This cap closes the left rear corner of a treadmill's deck, where roller, frame and wheel meet. 20,000 a year.

Datum: the axis of the belt-tension bolt, on the rear face of a steel roller bracket.
- The bolt's head is 13 mm across and must be reached with the cap fitted.
- A 5.5 mm hole with an M5 nut behind it is 20.5 mm inboard and 2 mm up.
- Bracket: 60 mm long, top edges 13 mm up.
- Board: top 23 mm up, starting 68 mm ahead.
- Belt: edge 69.5 mm inboard, top 24.6 mm up. Shoes and fingers must be kept off this edge.
- Roller: 46 mm across, axis 34 mm ahead and level with the datum, end 34.5 mm inboard. The tension bolt moves it up to 11 mm forward and 16 mm to the rear.
- Foot rail: ends 123 mm ahead and is trapped by the cap. It is 90 mm wide, centred 20.5 mm inboard, its top 33 mm up.
- Wheel: 44 x 20 mm, axis 53 mm ahead and 89 mm down.
- A user may step on the cap.

So many neighbours in one corner call for a moulding, and I make it in ABS with a 2.5 mm wall. Everything is drawn along the deck's length, so one pull of the mould forms it.

A scoop in the rear face reaches in until its floor lies on the bracket. One M5 screw holds it there, and a 14 mm hole beside it lets the tension bolt's head through. The front rim meets the end of the rail and traps it. A thin guard reaches 8 to 10 mm over the belt's edge, 0.8 to 2.4 mm above it, and an opening below lets the wheel out.

The guard goes on as a lip, 3 mm thick, round the rear edge of the cap's side opening and forward again 3 to 4 mm below the belt. A guard that stopped 16 mm behind the roller's axis would leave 9 mm of the belt's edge bare, and 25 mm once the roller is drawn fully back; there the turning roller could pull a finger into the opening. The cap's wall there stands up to 10 mm outboard of the belt's edge, so the lip is up to 18 mm wide to reach 8 mm over the belt. Below the belt it runs on to the front rim: the wall flares toward the front, so the mould couldn't come away from any wall ahead of a shorter lip. With the roller fully back, the belt clears the lip by 1.4 mm behind. With the roller as drawn, the belt turns 17 mm ahead of the lip and runs down into a gap that narrows to 3 mm; whether a finger can still hook in from the side has to be tried.

Two ribs stand inside for the stray foot. They touch the bracket's rear edge at once and its front edge after about half a millimetre; over the board they hang 0.2 to 0.5 mm clear. Whether that bears a whole heel has to be tried.

CAD program (CadQuery, mm):

```python
"""Left rear cap. x is up, y outboard and z to the rear; the brief's datum lies at (0, 18.5, 123)."""

from math import cos, radians
import cadquery as cq

WALL, DRAFT = 2.5, 1  # mouldings


def rect(x0, x1, y0, y1, r=0):
    return [(x0, y0, r), (x1, y0, r), (x1, y1, r), (x0, y1, r)]


FRAME_Y = 284.5
FRAME_TOP = 95
FRAME_REAR = 22
BOARD_REAR = 90
BOARD_TOP = 131
RAIL_REAR = 145
ROLLER_D = 46
ROLLER_Z = BOARD_TOP - ROLLER_D / 2
CAP_SCREW_Y = 264
CAP_Y, CAP_FACE = 266, RAIL_REAR - FRAME_REAR
CAP_TOP, CAP_LEG = rect(-3, 36, -47, 47, 10), [(-103, -44, 12), (20, -44.5, 12), (20, 44, 12), (-103, 43.5, 12)]
CAP_LENGTH, CAP_GUARD, CAP_RIBS = 141, rect(-40, 40, -61.4, -30), (-1, 20)
CAP_OPENING, CAP_GUARD_T = [(-29, -1, 0), (27, -1, 0), (25, 131, 24), (-27, 131, 24)], 3  # for the roller
CAP_BACK = [(-120, -5, 0), (40, -5, 0), (40, 136, 0), (-66, 135, 90), (-120, 101, 0)]
CAP_RIM = [(-160, -40, 0), (90, -40, 0), (90, 0, 0), (-6, 0, 0), (-52, 30, 80), (-160, 52, 0)]
ROLLER_BRACKET_HEIGHT = 26


def outline(corners, inset=0):
    sketch = cq.Sketch().polygon([c[:2] for c in corners + corners[:1]])
    for x, y, r in corners:
        if r:
            sketch = sketch.vertices(cq.selectors.NearestToPointSelector((x, y, 0))).fillet(r).reset()
    if inset:
        wire = sketch.faces().val().outerWire()
        sketch = cq.Sketch().face(wire.offset2D(-inset, "intersection")[0])
    return sketch


def drafted(corners, z0, z1, inset=0, draft=DRAFT):
    """An outline drawn from z0 to z1, up or down, narrowing by the draft."""
    sketch = outline(corners, inset / cos(radians(draft)))
    body = cq.Workplane("XY").placeSketch(sketch).extrude(abs(z1 - z0), taper=draft)
    if z1 < z0:
        body = body.mirror("XY")
    return body.translate((0, 0, z0))


def profile(corners, inset=0, y0=-500, y1=500):
    """A side view (x, z, radius) drawn from y0 to y1."""
    return cq.Workplane("XZ", origin=(0, y1, 0)).placeSketch(outline(corners, inset)).extrude(y1 - y0)


def crowned(body, edge, roof=None):
    """A drafted body, cut to its roof, with the edge between walls and roof rounded."""
    if roof:
        body = body.intersect(roof)
    top = [e for f in body.faces().vals() if f.normalAt().z > 0.3 for e in f.Edges()]
    rim = [e for e in top if sum(e.isSame(other) for other in top) == 1]
    return body.newObject(rim).fillet(edge)


def shell(form, wall, trims):
    """A cover: its outer form less the same form one wall further in, cut back to its rim."""
    body = form(0).cut(form(wall))
    for trim in trims:
        body = body.cut(trim)
    return body


def rear_cap_form(inset):
    """x is up and z to the rear. A scoop reaches in to the roller bracket."""
    top = crowned(drafted(CAP_TOP, 0, CAP_LENGTH - inset, inset), 6 - inset)
    leg = crowned(drafted(CAP_LEG, 0, 150, inset), 8 - inset, profile(CAP_BACK, inset))
    scoop = drafted(rect(-12, 12, -11, 30, 9), 150, CAP_FACE + WALL - inset, -inset, 2)
    return top.union(leg).cut(scoop)


def rear_cap_trims():
    """The rim, and the openings for roller and wheel."""
    wheel = FRAME_Y - CAP_Y
    return [
        profile(CAP_RIM),
        profile(CAP_OPENING, 0, -100, -33),
        drafted(rect(-160, -92, wheel - 16, wheel + 16), -1, 92),
    ]


# lies over the belt's edge and goes on round the roller; below, it runs to the rim, so that the mould has no undercut
guard = drafted(CAP_GUARD, 0, CAP_LENGTH).intersect(profile(CAP_OPENING, -CAP_GUARD_T))
guard = guard.faces("<Y").edges("not <Z").fillet(2)
for tool in [rear_cap_form(1), *rear_cap_trims()]:
    guard = guard.cut(tool)

bracket, board, edge = FRAME_TOP + ROLLER_BRACKET_HEIGHT - ROLLER_Z, BOARD_TOP - ROLLER_Z, RAIL_REAR - BOARD_REAR + 3

# they stand on the roller bracket and reach over the board, so that the cap bears a foot
ribs = cq.Workplane("XY")
for y in CAP_RIBS:
    ribs = ribs.add(drafted(rect(bracket - 0.15, 36, y - 1.45, y + 1.45), CAP_LENGTH - 2, 30, draft=0.5))
ribs = (
    ribs.combine()
    .intersect(rear_cap_form(1))
    .cut(profile([(0, 0, 0), (board + 0.9, 0, 0), (board + 0.2, edge, 0), (0, edge, 0)]))
)

part = shell(rear_cap_form, WALL, rear_cap_trims()).union(guard).union(ribs)
for x, y, d in [(0, FRAME_Y, 14), (2, CAP_SCREW_Y, 5.5)]:
    part = part.cut(cq.Workplane("XY", origin=(x, y - CAP_Y, CAP_FACE - 1)).circle(d / 2).extrude(WALL + 2))

result = part
```
